This piece stands the arm on the robot and houses the arm's first drive. Heights are from its underside.

- Below: a flat plate with four M8 threads on a 144 mm circle at 45°, two 6 mm dowels on the same circle at 0° and 180°, standing 6 mm proud, and an O-ring groove from 122 to 130 mm diameter.
- Around it: a lid with its top at 4 mm and a 164 mm hole. A rubber V-ring, 8 mm wide, for diameters of 155 to 165 mm, must grip the piece above the lid. Bonded washers, 14 mm, lie under the screws.
- Above: the turning link, 126 mm across, starts just over 182 mm. Its seal runs on a 121 mm land, 5 mm long.
- Drive: 110 mm across above a seat at 154 mm, 88 mm pilot, twelve M4 on a 102 mm circle, a 3 mm pin at 15°. It hangs down to 54 mm.

Load: 204 N m, tipping or twisting. Splashing water. Fifty a year.

It is a hollow barrel with a thick ring near the top. Sand casting in A356 on one core makes that without costly tooling, and only the base, the flange's edge and washer seats, the top rim with its land, and the drive seat are milled.

The barrel is 126 mm outside with a 4.5 mm wall. At 204 N m it sees about 4 MPa, so the wall is there for pouring, not for strength. A 12 mm ring with the M4 threads carries the drive.

The base flange is 160 mm across, which passes the lid's hole and suits the V-ring. Its thickness follows from the lid: 4 mm below the top of the lid plus 8 mm of V-ring makes 12 mm. Tipping pulls the worst screw with about 860 N, little for an M8.

Beside the flange the barrel thickens by only 1.5 mm, to a radius of 64.5, so the 14 mm washers, which reach in to 65, still lie flat. Their seats are milled 15 mm across, in to 64.5, because they seal only on a smooth face and a cast corner is never sharp. The dowel holes are 8 mm deep and blind, so no water stands on the dowels.

The model, in build123d:

```python
"""Foot."""

from types import SimpleNamespace as Sizes
from build123d import *

CLEAR = {2: 2.4, 2.5: 2.9, 3: 3.4, 4: 4.5, 5: 5.5, 6: 6.6, 8: 9, 10: 11}
LEAD = 0.5  # lead-in chamfer
SHEET = 2
DECK_Z = 752
FOOT_Z = DECK_Z - 2 * SHEET
J1_Z = 930
LAND_L = 5
LAND_SUNK = 2.5
FOOT_D, FOOT_T, FOOT_CIRCLE, FOOT_DOWEL, FOOT_COLLAR = 160, 12, 144, 6, (1.5, 4)
FOOT_DOWEL_OUT = 6
LARGE = Sizes(
    name="Large", radius=63, wall=4.5, band=11, seam=22, bolts=12, m=4, bolt_l=35, bolt_circle=102,
    reducer=110, fixed_h=18, spline=63, output_d=86, output_z=28, output_circle=77, output_l=14,
    flange=6, spigot=64, pilot=88, ring=12, can=84, can_end=-47, rear_circle=77, rear_m=3, rear_l=30,
    stator=70, stack=25, stack_z=-14, winding=5, stator_bore=51, rotor_bore=40, lead_r=29, lead_d=4.5, lead_hole=6,
    front_bearing=(45, 58, 7), rear_bearing=(35, 47, 7), tube_bearing=(25, 32, 4), tube_bore=21,
    cam_z=16, cam_h=7, cam_pilot=32, cam_circle=38, brake_h=12, disc=50, wave_t=0.65, snap_ring=(33.6, 2.3, 1.5), keeper_l=20,
    hub=114, web_top=35, hub_top=38, radial_z=28.5, radial_l=12, rated=140, peak=204, speed=180)
SMALL = Sizes(
    name="Small", radius=46, wall=4, band=9, seam=19, bolts=8, m=3, bolt_l=25, bolt_circle=74,
    reducer=80, fixed_h=14, spline=43, output_d=60, output_z=22, output_circle=53, output_l=10,
    flange=4, spigot=48, pilot=66, ring=9, can=62, can_end=-34, rear_circle=56, rear_m=2.5, rear_l=25,
    stator=50, stack=14, stack_z=-13, winding=4, stator_bore=35, rotor_bore=28, lead_r=21.7, lead_d=3, lead_hole=4.5,
    front_bearing=(30, 42, 7), rear_bearing=(25, 37, 7), tube_bearing=(15, 21, 4), tube_bore=12,
    cam_z=12, cam_h=5, cam_pilot=20, cam_circle=24.5, brake_h=12, disc=38, wave_t=0.45, snap_ring=(24.2, 1.75, 1.2), keeper_l=16,
    hub=83, web_top=27, hub_top=30, radial_z=24.5, radial_l=10, rated=31, peak=70, speed=180)
SPIGOT_H = 2
BRAKE_SEAT_T = 8
LIP_T = 1.5
CLOCK_PIN = (3, 12)
CLOCK_PLAY = 0.1
BOARD_T = 1.6
STANDOFFS = (10, 6)
for size in (LARGE, SMALL):
    size.shoulder = size.can_end + SPIGOT_H - LIP_T
    size.rear_z = size.shoulder - size.rear_bearing[2]
    size.brake_z = size.can_end - BRAKE_SEAT_T
    size.brake_end = size.brake_z - size.brake_h
    size.shaft_end = size.brake_end - 5
    size.reader_z = size.brake_end - STANDOFFS[0]
    size.board_z = size.reader_z - BOARD_T - STANDOFFS[1]
DOWN = (Align.CENTER, Align.CENTER, Align.MAX)
CUT = Mode.SUBTRACT


def hole(d, depth):
    Cylinder(d / 2, depth, align=DOWN, mode=CUT)


def turned(corners):
    """A body of revolution about z through corners (radius, z), or (radius, z, chamfer)."""
    points = []
    for before, here, after in zip(corners[-1:] + corners[:-1], corners, corners[1:] + corners[:1]):
        at = Vector(here[:2])
        points += [at + (Vector(other[:2]) - at).normalized() * here[2] for other in (before, after)] if len(here) > 2 else [at]
    with BuildPart() as body:
        with BuildSketch(Plane.XZ):
            with BuildLine():
                Polyline(*points, close=True)
            make_face()
        revolve(axis=Axis.Z)
    return body.part


def circle_of(d, count, z=0, start=0):
    return [Rot(0, 0, start + 360 * k / count) * Pos(d / 2, 0, z) for k in range(count)]


def flipped(spots):
    return [spot * Rot(180, 0, 0) for spot in spots]


FOOT_MOUTH = Pos(0, 0, J1_Z - FOOT_Z)


def clock_spot(j, circle, z):
    """A dowel between two screws of a ring."""
    return circle_of(circle, 1, z, 180 / j.bolts)[0]


def seat_wall(j, stock=0):
    """The thick wall inside a mouth: skirt round the reducer, seat face and pilot bore; stock is left on it in the casting."""
    buried, skirt, pilot, face = j.radius - 1, j.reducer / 2 + 0.7 - stock, j.pilot / 2 - stock, -j.seam - j.flange
    lead = () if stock else (LEAD,)
    return turned([(buried, 0), (skirt, 0, *lead), (skirt, face + stock), (pilot, face + 1.4 * stock, *lead), (pilot, face - j.ring + 0.5 - 0.05 * stock),
                   (j.radius - j.wall - 3, face - j.ring - 0.5), (buried, face - j.ring - 8)])


def cut_seat(j, mouth):
    """The cartridge's screws and dowel, and the land that the band seals on."""
    land = j.radius - LAND_SUNK
    add(mouth * turned([(land, 0), (j.radius + 2, 0), (j.radius + 2, -LAND_L), (land, -LAND_L)]), mode=CUT)
    with Locations(*[mouth * spot for spot in circle_of(j.bolt_circle, j.bolts, -j.seam - j.flange)]):
        hole(j.m, j.ring + 2)
    with Locations(mouth * clock_spot(j, j.bolt_circle, -j.seam - j.flange)):
        hole(CLOCK_PIN[0] + CLOCK_PLAY, 5)


def foot_body(wall=0):
    r, top = LARGE.radius - wall, J1_Z - FOOT_Z
    flange = [] if wall else [(FOOT_D / 2, 0), (FOOT_D / 2, FOOT_T), (r + FOOT_COLLAR[0], FOOT_T), (r + FOOT_COLLAR[0], FOOT_T + FOOT_COLLAR[1]), (r, FOOT_T + 12)]
    return turned([(0, 0), *(flange or [(r, 0)]), (r, top), (0, top)])


with BuildPart() as foot:
    add(foot_body())
    add(foot_body(LARGE.wall), mode=CUT)
    add(FOOT_MOUTH * seat_wall(LARGE))
    cut_seat(LARGE, FOOT_MOUTH)
    with Locations(*circle_of(FOOT_CIRCLE, 4, FOOT_T, 45)):
        hole(CLEAR[8], FOOT_T)
    with Locations(*flipped(circle_of(FOOT_CIRCLE, 2))):  # blind, so that no water stands on the dowels
        hole(FOOT_DOWEL + 0.05, FOOT_DOWEL_OUT + 2)

result = foot.part
```
